The battery hatch of a robot is a flat steel sheet, 638 x 128 x 1.5 mm, hinged at one short end and held by a magnet near the other. By itself it bends when pulled or leaned on. Add a stiffener to its inner face.

From the hatch's free end and lower edge:
- hinge leaves begin at 615 mm;
- the finger pull takes up the free end to a height of 95 mm;
- above that the inner face is clear to the top edge.

There are 50 mm of free depth behind the hatch. Allow for 100 N in the middle. The outer face is visible and should show no screws. Hatch and stiffener are painted together. 150 a year, for indoor use.

The sheet alone has a second moment of 128 x 1.5³ / 12 = 36 mm⁴. Under 100 N across 638 mm it would sag about 70 mm, so it needs depth rather than thickness.

I bend a channel from the same 1.5 mm DC01, 28 mm wide with flanges 14 mm deep. It has about 1,425 mm⁴, roughly 40 times the sheet's value, and brings the sag down to about 2 mm. That uses little of the 50 mm depth.

The channel's back lies flat on the hatch and gives a wide face for spot welds, which leave no screws outside. The flanges point inwards, so paint reaches every open surface.

At 28 mm it fits into the 33 mm strip above the finger pull. It is 605 mm long, which runs nearly the whole hatch and stops short of the hinge leaves.

The part in build123d (millimetres):

```python
"""Hatch stiffener.

The origin lies on the hatch's inner face, 6 mm from its free end and 125 mm above its lower edge.
x runs down the hatch, y into the robot, and z along the hatch toward the hinges.
STIFFENER_X and STIFFENER_Z are places on the robot, where the hatch's free end is at -286 and its lower edge at 71.
"""

from build123d import *

SHEET = 1.5
STIFFENER_X, STIFFENER_Z, STIFFENER_DEEP = (-280, 325), (168, 196), 14
UP = (0, 0, 1)


def inset(corners, by):
    """The open polyline that lies so far to the left of this one."""
    ways = [(Vector(b) - Vector(a)).normalized() for a, b in zip(corners, corners[1:])]
    lefts = [Vector(-way.Y, way.X) for way in ways]
    return [Vector(point) + (a + b) * (by / (1 + a.dot(b))) for point, a, b in zip(corners, lefts[:1] + lefts, lefts + lefts[-1:])]


def bent(corners, radius, thickness):
    """Section of a sheet whose outer face runs through the corners, turning left on this inner radius."""
    inner = inset(corners, thickness)
    with BuildSketch() as section:
        with BuildLine():
            FilletPolyline(*corners, radius=radius + thickness)
            FilletPolyline(*inner, radius=radius)
            Line(corners[0], inner[0])
            Line(corners[-1], inner[-1])
        make_face()
    return section.sketch


STIFFENER = [(0, STIFFENER_DEEP), (0, 0), (STIFFENER_Z[1] - STIFFENER_Z[0], 0), (STIFFENER_Z[1] - STIFFENER_Z[0], STIFFENER_DEEP)]

with BuildPart() as channel:
    extrude(bent(STIFFENER, SHEET, SHEET), STIFFENER_X[1] - STIFFENER_X[0], dir=UP)

result = channel.part
```
